This upright ties the front end of a wafer prealigner's frame together: base below, top plate 229 mm higher, and an 8 mm slide deck whose end meets its inner face. Measured from the middle of its foot, base and top plate each have screw holes 11 mm to either side (M4 below, M3 above) and a slot for a 3 mm dowel in the middle, right through the 5 mm base and 3.5 mm deep in the top plate. The deck's middle lies 5 mm to the right, seen from outside, with M4 threads at heights of 103 and 177 mm and 3 mm dowels at 122.5 and 184.5 mm. Two 1 mm covers meet over the outer face and need M3 threads 5 mm either side of the middle, at 14 and 218.5 mm, with nothing standing proud. A knock on the machine pushes or pulls it lengthwise with 205 N and loads it with 100 N across its face at the deck's lower edge, 81 mm up. We need 300 a year.

The post has to locate three pieces and stay flat outside. I make it from 6061 flat bar, 30 x 10 mm, milled to 229 mm. With the foot taken as a hinge, the knock bends it by 100 x 81 = 8.1 N m; over 30 x 10²/6 = 500 mm³ that is 16 MPa, so stiffness and thread room set the section rather than strength.

The deck's two M4 heads sink 4.4 mm into the outer face, which puts a 4 mm head 0.4 mm below the cover. The deck's dowels enter holes reamed to 3.03 mm, an easy fit, so the post can be taken off again. The dowels come in from the inner face, where a plain hole would meet them with a sharp edge only 0.03 mm wider than they are. So the holes have their 0.3 mm lead-ins there, countersunk from that side once the holes are reamed.

Each end has two threads and a central dowel hole reamed to 2.98 mm for a press fit. The dowels then stay in the post and stand out 4 mm below and 3 mm above. A 4 mm thread in the 10 mm end leaves 3 mm of wall to each face, and 15 - 11 - 2 = 2 mm to the post's narrow edge. All face holes are drilled from one side; the ends need a jig.

The part in CadQuery (millimetres):

```python
"""Front post, drawn lying on its inner face: x runs across it, y up from the middle of its foot, z out toward the covers."""

import cadquery as cq

PITCH = {2: 0.4, 2.5: 0.45, 3: 0.5, 4: 0.7, 5: 0.8}  # ISO 261 coarse
CLEAR = {2: 2.4, 2.5: 2.9, 3: 3.4, 4: 4.5}  # ISO 273 medium
CBORE = {3: 6.5, 4: 8}  # for ISO 4762 heads
DOWEL_L = 10
DOWEL_DRILL, DOWEL_TIGHT, DOWEL_EASY = 2.8, 2.98, 3.03  # drilled, reamed for the press, reamed for the piece that is set on
HEIGHT = 240
BASE_T = 5
TOP_T = 6
TOP_LIP = 2.5
TOP_Z = HEIGHT - TOP_T
COVER_H = HEIGHT - TOP_LIP - BASE_T  # the room between base and lip
SEAM_SCREW = 5
SEAM_EDGE = 14
SEAM_ROWS = (SEAM_EDGE, COVER_H - SEAM_EDGE)
POST_T, POST_H = 10, TOP_Z - BASE_T
FRONT_POST_W = 30
FRONT_TOP_U = (-11, 11)
FOOT_DEEP, HEAD_DEEP = 8.5, 7.5  # threads in the posts' ends
FOOT_DOWEL, HEAD_DOWEL = 4, 3  # how far the dowels stand out of the posts' ends
SCREW_Z = 127.5
DECK_X = -9
DECK_T = 8
DECK_SCREW_V = (-19.5, 54.5)
DECK_DOWEL_V = (0, 62)
SEAM_HOLES = [(s * SEAM_SCREW, v) for s in (-1, 1) for v in SEAM_ROWS]
DECK_MID = DECK_X + DECK_T / 2
DECK_SINK = 4.4


def tapped(part, points, d, deep=None):
    """A thread at its major diameter; a blind one is drilled three pitches deeper."""
    part = part.pushPoints(points).hole(d, deep)
    if deep:
        part = part.pushPoints(points).hole(d - PITCH[d], deep + 3 * PITCH[d])
    return part


def reamed(part, points, d, deep=None):
    """A dowel hole with its lead-in; a blind one is drilled 1 mm deeper."""
    part = part.pushPoints(points).cskHole(d, d + 0.6, 90, deep)
    if deep:
        part = part.pushPoints(points).hole(DOWEL_DRILL, deep + 1)
    return part


def deck_holes(u):
    """The deck's two screws and its two dowels, on a post."""
    return [[(u, SCREW_Z - BASE_T + v) for v in vs] for vs in (DECK_SCREW_V, DECK_DOWEL_V)]


outer = cq.Workplane("XY", origin=(0, 0, POST_T))
inner = cq.Workplane(cq.Plane(origin=(0, 0, 0), xDir=(1, 0, 0), normal=(0, 0, -1)))  # its y runs down the post
foot = cq.Workplane("XZ", origin=(0, 0, POST_T / 2))
head = cq.Workplane(cq.Plane(origin=(0, POST_H, POST_T / 2), xDir=(1, 0, 0), normal=(0, 1, 0)))
end_screws = [(u, 0) for u in FRONT_TOP_U]
end_dowel = [(0, 0)]

screws, dowels = deck_holes(-DECK_MID)
post = cq.Workplane("XY").box(FRONT_POST_W, POST_H, POST_T, centered=(True, False, False))
post = tapped(post.copyWorkplane(outer), SEAM_HOLES, 3)
post = post.pushPoints(screws).cboreHole(CLEAR[4], CBORE[4], DECK_SINK)
post = reamed(post.copyWorkplane(inner), [(u, -v) for u, v in dowels], DOWEL_EASY)  # the deck's dowels enter from the inner face
post = tapped(post.copyWorkplane(foot), end_screws, 4, FOOT_DEEP)
post = reamed(post, end_dowel, DOWEL_TIGHT, DOWEL_L - FOOT_DOWEL)
post = tapped(post.copyWorkplane(head), end_screws, 3, HEAD_DEEP)
post = reamed(post, end_dowel, DOWEL_TIGHT, DOWEL_L - HEAD_DOWEL)

result = post
```
